A spraying drone stands on two skids, each below a pair of legs. Datum: the skid's middle, z along it.

Two plastic tees grip it, centred at z ±78 and each 50 mm long, with 20.1 mm bores. They are glued, and each has one 3.2 mm blind rivet from the outer side, at z −61 and z 95. A rubber foot with a 19.2 mm bore is pushed 22 mm over each end and touches the ground up to 2 mm short of that end. For slopes, the ground contact must reach at least 240 mm from the middle both ways.

The worst case is a clumsy landing on one foot: 590 N upward at its outermost contact. The skid must spring back. It lands in mud, stubble and spilt pesticide. 600 a year.

A straight round tube does this, sawn from stock and drilled: 20 mm outside to suit tees and feet.

At 524 mm long, the contact reaches 260 mm each way, with something in hand for the slope. That length also sets the worst bending. The landing force acts 157 mm beyond the end of the tee: 590 x 0.157 = 93 N m. With a 1 mm wall the section modulus is 270 mm³, so the stress is 343 MPa.

Common 6061 tube yields near 275 MPa and would stay bent. 7075-T6 yields near 500, so the thin wall can stay.

The two rivet holes, 3.3 mm, go through the outer wall only. They lie inside the tees and near mid-height, where an upward blow stresses the tube least. Anodising protects it, and the feet close the ends against mud.

The part in CadQuery (millimetres):

```python
"""Skid."""

import cadquery as cq

SIDES = (-1, 1)
LEG_D = 20
GEAR_WALL = 1
LEG_Y = 78
SKID_L = 524
TEE_RIVET = 17
RIVET_HOLE = 3.3


def make_tube(d, wall, length):
    return cq.Workplane("XY").circle(d / 2).circle(d / 2 - wall).extrude(length)


SKID_HOLES = [s * LEG_Y + TEE_RIVET for s in SIDES]

rivet_holes = (
    cq.Workplane("YZ")
    .pushPoints([(0, z) for z in SKID_HOLES])
    .circle(RIVET_HOLE / 2)
    .extrude(LEG_D)
)

skid = (
    make_tube(LEG_D, GEAR_WALL, SKID_L)
    .translate((0, 0, -SKID_L / 2))
    .cut(rivet_holes)
)

result = skid
```
